At each end of a robot track the last sheet cover has to be tied to the upright end plate. Take the cover's underside and the plate's inner face as datums, and x from the track's centre to the right, as seen from outside the end plate.

The cover's flat part runs from x = 319 to 385.7. Its two holes, for M5 screws from above, are at x = 330 and 364, 25 mm from the plate. The end plate is 12 mm thick and has clearance holes for M5 × 20 screws at x = 337 and 372, 20 mm below the cover. A stop block stands 33 mm below the cover. Nobody can hold a nut once the cover is on. The joint carries only the cover's weight and knocks. The need is 100 a year.

Two faces at right angles and no access for nuts call for an angle with threads in both legs. A sawn length of S235 angle needs no bending, and 5 mm gives an M5 screw six turns. 40 × 30 × 5 mm is not a usual rolled size, so the piece is sawn from 40 × 40 × 5 mm and one leg is cut down to 30 mm; uncut, it would run 7 mm into the stop block.

It is 64 mm long, from x = 321 to 385, so it stays on the flat of the cover. The 40 mm leg lies under the cover and reaches past the screws at 25 mm. The 30 mm leg hangs against the end plate and ends 3 mm above the stop block.

The screw pairs in the two legs are offset by 7 and 8 mm, as the neighbours' holes are, so this piece is handed. White paint finishes it.

CAD program (build123d, mm):

```python
"""Right end bracket, drawn upside down: z runs down from the cover's underside, y inward from the end plate, x from the piece's middle toward the track's centre."""

from build123d import *

TOP_Z = 505
COVER_T = 2
TOP_SCREW_X, TOP_SCREW_END = (330, 364), 25
BRACKET_TIP_X = 321
END_BRACKET, END_SCREW_X, END_SCREW_Z = (64, 40, 30, 5), (337, 372), 483
hand = -1

length, leg, drop, wall = END_BRACKET
middle = BRACKET_TIP_X + length / 2
with BuildPart() as angle:
    with BuildSketch(Plane.YZ):
        Polygon((0, 0), (leg, 0), (leg, wall), (wall, wall), (wall, drop), (0, drop), align=None)
    extrude(amount=length / 2, both=True)
    with Locations(*[(hand * (x - middle), TOP_SCREW_END) for x in TOP_SCREW_X]):
        Hole(5 / 2)
    with Locations(*[Location((hand * (x - middle), 0, TOP_Z - COVER_T - END_SCREW_Z), (90, 0, 0)) for x in END_SCREW_X]):
        Hole(5 / 2)

result = angle.part
```
